- The fixed cutting disc of a grinder for meat and poultry bones. Meat is pressed through it, and a knife shears it off at the back.
- Datum: the barrel's mouth face, on the axis.
- Barrel: a 130.2 mm seat. A 6 mm pin points inward in it, 6 mm behind the datum, with its tip 61.5 mm from the axis. It must stop the disc from turning.
- Knife: 118 mm across, hub 42 mm, 306 rpm. It runs on the disc 8.5 mm behind the datum.
- A clamping ring with a 120 mm eye presses on the front, 3 mm ahead of the datum.
- A 15.9 mm journal of the feed screw turns in the centre.
- Torque: 94 Nm in work, 230 Nm in a jam.
- Strands no thicker than 7 mm.
- Washed daily. 1,000 a year.

Bone and a rubbing knife call for a hard face, and daily washing for a stainless one. I choose 420 stainless, drilled soft, hardened to 54 HRC, then ground on both faces. The neighbours set the disc at 130 x 11.5 mm with a 16 mm bore.

There are 108 holes of 6 mm in four circles, from 27 to 54 mm in radius. The innermost start 3 mm outside the knife's hub. The outermost end 2 mm inside its sweep and 3 mm inside the ring's eye. At least 3 mm of steel stands between holes.

A notch 6.5 mm wide takes the pin. In a jam, the pin pushes with about 230 Nm / 0.063 m = 3.7 kN. Every circle is turned by half a pitch, so no hole lies in line with the notch, and 2.8 mm remains beside it. In line, only 1.2 mm would.

The pattern is the same from both sides, so a worn disc can be turned over.

The model, in CadQuery:

```python
"""Plate. z = 0 is its front face, 3 mm ahead of the barrel's mouth; z runs back, toward the knife."""

import cadquery as cq

PLATE_D = 130
PLATE_T = 11.5
PLATE_BORE = 16
PLATE_HOLE, PLATE_CIRCLES = 6, ((27, 18), (36, 24), (45, 30), (54, 36))  # radius and count
PIN_TIP = 61.5
NOTCH_W = 6.5

plate = cq.Workplane("XY").circle(PLATE_D / 2).circle(PLATE_BORE / 2).extrude(PLATE_T)
notch = (
    cq.Workplane("XY")
    .center(PLATE_D / 2, 0)
    .slot2D(2 * (PLATE_D / 2 - PIN_TIP) + NOTCH_W, NOTCH_W)
    .extrude(PLATE_T)
)
plate = plate.cut(notch)

for radius, count in PLATE_CIRCLES:
    plate = (
        plate.faces(">Z")
        .workplane(origin=(0, 0, PLATE_T))
        .polarArray(radius, 180 / count, 360, count)
        .hole(PLATE_HOLE)
    )

result = plate
```
